Design the intermediate shaft in the gear drive of a lathe turret. A wheel drives it, and it drives a larger gear. Positions run rearward from the front face of its front bearing.

- Driven gear: module 1.5, 87 teeth, 20 degrees, 78 mm centre distance, teeth from -27 to -7 mm.
- Bearing rings: 20 mm bore at 0 to 14 mm, 17 mm bore at 67 to 77 mm.
- Wheel: 18 mm bore, 14 to 49 mm, on a 6 x 6 x 20 mm key; module 1, 85 teeth, 20 degrees, teeth from 39 to 49 mm. A loose spacer fills 49 to 67 mm. The housing shuts in this whole stack with 0.5 mm play.
- Torque, both ways: 15 N m at each locking, 36 N m at the motor's peak.
- Without power, a fitter turns the shaft from behind with a 6 mm hexagon key. The shaft may reach 78 mm.
- It enters from the rear through a 35 mm bore.
- Gear oil; 500 a year.

The centre distance leaves 2 x 78 / 1.5 - 87 = 17 teeth. Their root is 21.75 mm across, so a separate pinion on a 20 mm shaft would have under 1 mm of metal below its teeth. The pinion is therefore cut on the shaft.

At 36 N m the teeth carry 36 / 0.01275 = 2.8 kN. Over 20 mm of width that is 2,800 / (20 x 1.5) x 3 = 280 MPa at the root, so the shaft is 16MnCr5, turned, hobbed and case-hardened, and its seats are ground after that.

The pinion overhangs the front bearing's middle by 24 mm, where 3.0 kN of tooth load gives 72 N m. At the keyseat, the weakest section, 53 N m are left. The wheel's teeth carry 36 / 0.0425 / cos 20° = 0.9 kN, which adds up to 7 N m there: 60,000 / 450 mm³ = about 130 MPa.

A 25 mm collar stops the front ring. Behind it the seats step down from 20 to 18 and 17 mm, so everything slides on from the rear. The first two end 0.5 mm short, so ring, wheel and spacer meet face to face.

The rear end has a 6.1 mm hexagon socket, 7 mm deep.

The model, in CadQuery:

```python
"""Lay shaft. Z runs rearward from its front end, 28 mm ahead of the front bearing's front face.

Names that end in _AT are distances behind the face of the turret's disc; that bearing face lies at 241 mm.
"""

from math import acos, cos, degrees, pi, radians, sin, tan
import cadquery as cq

EDGE = 0.5


def polar(r, angle, about=(0, 0)):
    return about[0] + r * cos(radians(angle)), about[1] + r * sin(radians(angle))


def stepped(*steps):
    """The (r, z) line of steps (diameter, z at its end), with its ends and all shoulders over 0.75 mm high chamfered."""
    start, line = 0, []
    for k, (d, end) in enumerate(steps):
        first, last = (n in (-1, len(steps)) or d - steps[n][0] > 3 * EDGE for n in (k - 1, k + 1))
        line += [(d / 2 - EDGE, start), (d / 2, start + EDGE)] if first else [(d / 2, start)]
        line += [(d / 2, end - EDGE), (d / 2 - EDGE, end)] if last else [(d / 2, end)]
        start = end
    return line


HOUSING_AT = 96
CASE_AT = 308
BULKHEAD_Z = 159
JOURNAL_D = 20.01
LAY_BEARING = (35, 10)
WHEEL, LAY_PINION, BACKLASH = (1, 85), (1.5, 17), 0.08
TIP = LAY_PINION[0] * (LAY_PINION[1] + 2)
TOOTHED = {LAY_PINION: (0, 28), WHEEL: (25, 35)}  # from, to
WHEEL_BORE = 18
LAY_AT, WHEEL_AT, WHEEL_L = 213, HOUSING_AT + BULKHEAD_Z, TOOTHED[WHEEL][1]
SPACER_AT = WHEEL_AT + WHEEL_L
LAY_SEATS = {JOURNAL_D: WHEEL_AT - 0.5 - LAY_AT, WHEEL_BORE + 0.01: SPACER_AT - 0.5 - LAY_AT, 17.01: CASE_AT + LAY_BEARING[1] - LAY_AT}
LAY_OUT = stepped((TIP, 26), (25, TOOTHED[LAY_PINION][1]), *LAY_SEATS.items())
LAY_L, CRANK_AF, CRANK_DEPTH = LAY_OUT[-1][1], 6.1, 7  # a 6 mm key cranks the turret by hand
KEY = (20, 6)
KEYSEAT = 3.5
LAY_KEY = (WHEEL_BORE / 2 - KEYSEAT, 0, WHEEL_AT + 20 - LAY_AT)
CRANK_PILOT = 6.2, CRANK_DEPTH + 3


def turned(points, z=0):
    return cq.Workplane("XZ", origin=(0, 0, z)).polyline(points).close().revolve(360, (0, 0, 0), (0, 1, 0))


def drill(z, d, depth, point=140):
    return turned([(0, -depth - d / 2 / tan(radians(point / 2))), (d / 2, -depth), (d / 2, 0), (0, 0)], z)


def spur_gaps(module, teeth):
    """The gaps between involute teeth of 20 degrees, one of them on +X."""
    r, pressure = module * teeth / 2, radians(20)
    base, root, tip = r * cos(pressure), r - 1.25 * module, r + 1.1 * module

    def flank(radius, side):
        roll = acos(min(base / radius, 1))
        return polar(radius, side * degrees(pi / 2 / teeth + BACKLASH / 2 / r + tan(roll) - roll - tan(pressure) + pressure))

    low = max(base, r - module)
    feet = [(root, flank(root, side)[1] - side * 0.1 * module) for side in (-1, 1)]
    gap = (
        cq.Workplane("XY")
        .moveTo(*flank(low, -1))
        .threePointArc(flank(r, -1), flank(tip, -1))
        .lineTo(tip + module, 0)
        .lineTo(*flank(tip, 1))
        .threePointArc(flank(r, 1), flank(low, 1))
        .lineTo(*feet[1])
        .lineTo(*feet[0])
        .close()
        .extrude(TOOTHED[module, teeth][1])
        .val()
    )
    return cq.Workplane("XY").polarArray(0, 180 / teeth, 360, teeth).eachpoint(lambda loc: gap.moved(loc))


def make_key(length, width, at):
    return cq.Workplane("YZ", origin=at).slot2D(length, width, 90).extrude(width)


crank_socket = (
    cq.Workplane("XY", origin=(0, 0, LAY_L))
    .polygon(6, CRANK_AF / cos(pi / 6))
    .extrude(-CRANK_DEPTH)
)

result = (
    turned([*LAY_OUT, (0, LAY_L), (0, 0)])
    .cut(spur_gaps(*LAY_PINION))
    .cut(make_key(*KEY, LAY_KEY))
    .cut(drill(LAY_L, *CRANK_PILOT, 118))
    .cut(crank_socket)
)
```
